A gantry rail runs outside the legs of a cutting table. This bracket holds one rail end to a corner leg.

Origin: the leg's top outside corner; x outward, y inboard along the rail, z up.

- The leg's end face is y = 0. Four M8 bolts pass through it at x = −42 and −143, z = −37 and −63.
- The rail is a 50 × 100 tube, 3 mm wall, between x = 60 and 110 and z = −91 and 9. It ends at y = 10. Two M8 bolts go through its outer wall at y = 40, z = −22 and −60, with their nuts inside the tube. The open end is the only way to those nuts.
- The gantry's truck runs along the rail's outer face and comes as near as y = 78.

The rail end brings 0.5 kN down. Two per table, 200 a year, in a dusty workshop.

The bracket must join a face across the table to a face along it, so it is a plate with one square flange: 6 mm S235, laser-cut, folded to an inside radius of 8 and powder coated.

The plate lies outside the leg on its four bolts. The flange turns back along the rail's outer face and ends at y = 72, 6 mm short of the truck.

The plate would close the tube's mouth, so a 31 × 59 window lets the two nuts in. Its weaker strip is 18 high. If that carries half of the 500 N over half the window's width, the stress is 250 × 15.5 / (6 × 18² / 6) = 12 MPa.

The plate is 102 high at the rail and tapers to 51 beyond the far bolts, where the moment has fallen.

The part in FreeCAD (millimetres):

```python
"""Rail bracket right. About the top outside corner of its leg."""

import math

import FreeCAD as App
import Part
from FreeCAD import Vector

RIGHT, BACK, UP = Vector(1, 0, 0), Vector(0, 1, 0), Vector(0, 0, 1)
LEFT = -RIGHT
SIDES = (-1, 1)
PLATE, PLATE_R = 6, 8  # legs, brackets and trucks, and their inside bend radius
PLATE_BEND = PLATE + PLATE_R
CLEAR = {3: 3.4, 4: 4.5, 5: 5.5, 6: 6.6, 8: 9, 10: 11}  # ISO 273 medium clearance holes
FRAME_W, FRAME_L, LEG_H = 1820, 3660, 815
HALF_W = FRAME_W / 2
HALF_L = FRAME_L / 2
BOLT_IN = (42, 143)  # bolt columns, from the leg's corner
BOLT_Z = (752, 778)
RAIL_X = 1020
RAIL_Z = 774
RAIL_BOLT_Y, RAIL_BOLT_Z = 1790, 19
BRACKET_IN, BRACKET_OUT, BRACKET_H, BRACKET_FLANGE = 161, RAIL_X + PLATE - HALF_W, 102, 78
BRACKET_TIP, BRACKET_KNEE = 51, 28
WINDOW_W, WINDOW_H, WINDOW_X, WINDOW_Z = 31, 59, 76.5, 760.5


def outline(corners):
    """A flat shape through corners (x, z) or (x, z, radius)."""
    points = [Vector(c[0], 0, c[1]) for c in corners]
    runs = []  # one point for a sharp corner, three for a round one
    for i, corner in enumerate(corners):
        p = points[i]
        if len(corner) == 2:
            runs.append([p])
            continue
        radius = corner[2]
        a = (points[i - 1] - p).normalize()
        b = (points[(i + 1) % len(points)] - p).normalize()
        half = a.getAngle(b) / 2
        reach = radius / math.tan(half)
        middle = (a + b).normalize() * (radius / math.sin(half) - radius)
        runs.append([p + a * reach, p + middle, p + b * reach])
    edges = []
    for i, run in enumerate(runs):
        edges.append(Part.LineSegment(runs[i - 1][-1], run[0]).toShape())
        if len(run) == 3:
            edges.append(Part.Arc(*run).toShape())
    return Part.Face(Part.Wire(edges))


def fold(start, end, back, up, t, r, high):
    """A square bend and its flange. start to end is the sharp outside corner; the sheet lies toward back and ends r + t short of it."""
    def point(u, v):
        return start + back * u + up * v

    bend = r + t
    outer = bend - bend * math.sqrt(0.5)
    inner = bend - r * math.sqrt(0.5)
    profile = Part.Wire([
        Part.Arc(point(0, bend), point(outer, outer), point(bend, 0)).toShape(),
        Part.LineSegment(point(bend, 0), point(bend, t)).toShape(),
        Part.Arc(point(bend, t), point(inner, inner), point(t, bend)).toShape(),
        Part.LineSegment(point(t, bend), point(t, high)).toShape(),
        Part.LineSegment(point(t, high), point(0, high)).toShape(),
        Part.LineSegment(point(0, high), point(0, bend)).toShape(),
    ])
    return Part.Face(profile).extrude(end - start)


taper = (BRACKET_H - BRACKET_TIP) / 2
through = BACK * -PLATE
plate = outline([(-BRACKET_IN, taper - BRACKET_H, 3), (-BRACKET_KNEE, -BRACKET_H, 150), (BRACKET_OUT - PLATE_BEND, -BRACKET_H),
                 (BRACKET_OUT - PLATE_BEND, 0), (-BRACKET_KNEE, 0, 150), (-BRACKET_IN, -taper, 3)]).extrude(through)
flange = fold(Vector(BRACKET_OUT, -PLATE, -BRACKET_H), Vector(BRACKET_OUT, -PLATE, 0), LEFT, BACK, PLATE, PLATE_R, BRACKET_FLANGE)
bracket = plate.fuse(flange).removeSplitter()

cuts = [Part.makeCylinder(CLEAR[8] / 2, PLATE, Vector(-u, 0, z - LEG_H), -BACK) for u in BOLT_IN for z in BOLT_Z]

left, right = WINDOW_X - WINDOW_W / 2, WINDOW_X + WINDOW_W / 2
low, high = WINDOW_Z - LEG_H - WINDOW_H / 2, WINDOW_Z - LEG_H + WINDOW_H / 2
cuts.append(outline([(left, low, 2), (right, low, 2), (right, high, 2), (left, high, 2)]).extrude(through))

for s in SIDES:
    place = Vector(BRACKET_OUT, HALF_L - RAIL_BOLT_Y, RAIL_Z + s * RAIL_BOLT_Z - LEG_H)
    cuts.append(Part.makeCylinder(CLEAR[8] / 2, PLATE, place, LEFT))

result = bracket.cut(cuts)
Part.show(result)
```
